In a model race car, this part passes torque from a gear to the wheel and the axle, and keeps all three on one centre. Each car has two, so 3,000 a year. Datum: outer face of the axle's outboard bearing, z outward, in mm.

- The bearing's inner ring is 5 × 7. Around it, stationary parts lie level with z 0, and a screw head 12.5 from the axis rises to z 1.8.
- Axle: 4.99 diameter, with a flat 2.1 from its axis, from z −0.5 to 17.
- Gear: its web seats at z 5. Its bore is a hexagon 12.2 across flats at the web, which narrows to 12.05 at its outer end, z 12.1. The recess on the web's inner side is 33.9 across.
- Rim: a hexagon socket from z 12.5 to 17.5, 12.2 across flats at its mouth and 12.1 at its floor; its web bears on the part's end at z 17.5.
- An M4 nut clamps rim, this part and the inner ring together, with about 500 N.
- Peak torque is 0.14 N m, either way.

The clamp force runs through the small end that meets the bearing: 500 N on the ring left between its chamfers, 6.6 × 5.6 mm, is about 53 MPa, held for good. Nylon would creep and loosen the nut, so the hub is 6061-T6 aluminium.

That end is a 7 mm nose, 3.5 mm long, which touches only the inner ring and keeps the rest clear of the stationary parts. A flange of 28 × 1.5 mm follows; its outer face at z 5 is the gear's seat, and it fits inside the gear's recess.

From there to z 17.5 runs one 12 mm hexagon that drives both gear and rim, so no keys or pins are needed.

The bore is 5.02 mm with a broached flat 2.13 mm from the axis. At 0.14 N m the edge of the flat sees about 14 MPa over 17 mm.

The hub is turned from both ends, its hexagon is milled, and the bore is broached last.

The model, in CadQuery:

```python
"""Drive hub."""

import math

import cadquery as cq

TRACK = 155
TYRE_W = 27
WHEEL_X = TRACK / 2
LEAD_IN = 0.3
HEX = 12
HEX_DEPTH = 5
BEARING_ID = 5
SHOULDER_D = 7
GEAR_X = 57.5
GEAR_WEB = 2
POD_X = 50
INSERT_FLANGE = 1.5
INSERT_X = POD_X + INSERT_FLANGE
HUB_FLANGE_D, HUB_FLANGE_T = 28, 1.5
HUB_SEAT = GEAR_X - GEAR_WEB / 2 - INSERT_X  # from the hub's nose to the gear's web
HUB_L = WHEEL_X - TYRE_W / 2 + HEX_DEPTH - INSERT_X
AXLE_FLAT = 2.1


def section(*points):
    """The half section (r, z) of a round piece."""
    return cq.Workplane("XZ").polyline(points).close()


def flatted(d, flat, z):
    """A shaft's section, with a flat that far from its axis."""
    half = math.sqrt((d / 2) ** 2 - flat**2)
    return (
        cq.Workplane("XY", origin=(0, 0, z))
        .moveTo(flat, -half)
        .lineTo(flat, half)
        .threePointArc((-d / 2, 0), (flat, -half))
        .close()
    )


HUB_BLANK_D, HUB_BORE, HUB_FLAT = 14.2, BEARING_ID + 0.02, AXLE_FLAT + 0.03
HUB_PROFILE = [(HEX / 2 - 0.3, HUB_L), (HUB_BLANK_D / 2, HUB_L - 1), (HUB_BLANK_D / 2, HUB_SEAT), (HUB_FLANGE_D / 2, HUB_SEAT), (HUB_FLANGE_D / 2, HUB_SEAT - HUB_FLANGE_T)]
HUB_NOSE = [(SHOULDER_D / 2 - 0.2, 0), (SHOULDER_D / 2, 0.2), (SHOULDER_D / 2, HUB_SEAT - HUB_FLANGE_T)]

hex_cutter = (
    cq.Workplane("XY", origin=(0, 0, HUB_SEAT))
    .circle(HUB_FLANGE_D / 2)
    .polygon(6, HEX / math.cos(math.radians(30)))
    .extrude(HUB_L)
)
lead_in = cq.Solid.makeCone(HUB_BORE / 2 + LEAD_IN, 0, HUB_BORE / 2 + LEAD_IN)

hub = (
    section((0, 0), (0, HUB_L), *HUB_PROFILE, *reversed(HUB_NOSE))
    .revolve(360, (0, 0), (0, 1))
    .cut(hex_cutter)
    .cut(flatted(HUB_BORE, HUB_FLAT, 0).extrude(HUB_L))
    .cut(cq.Workplane(obj=lead_in))
)

result = hub
```
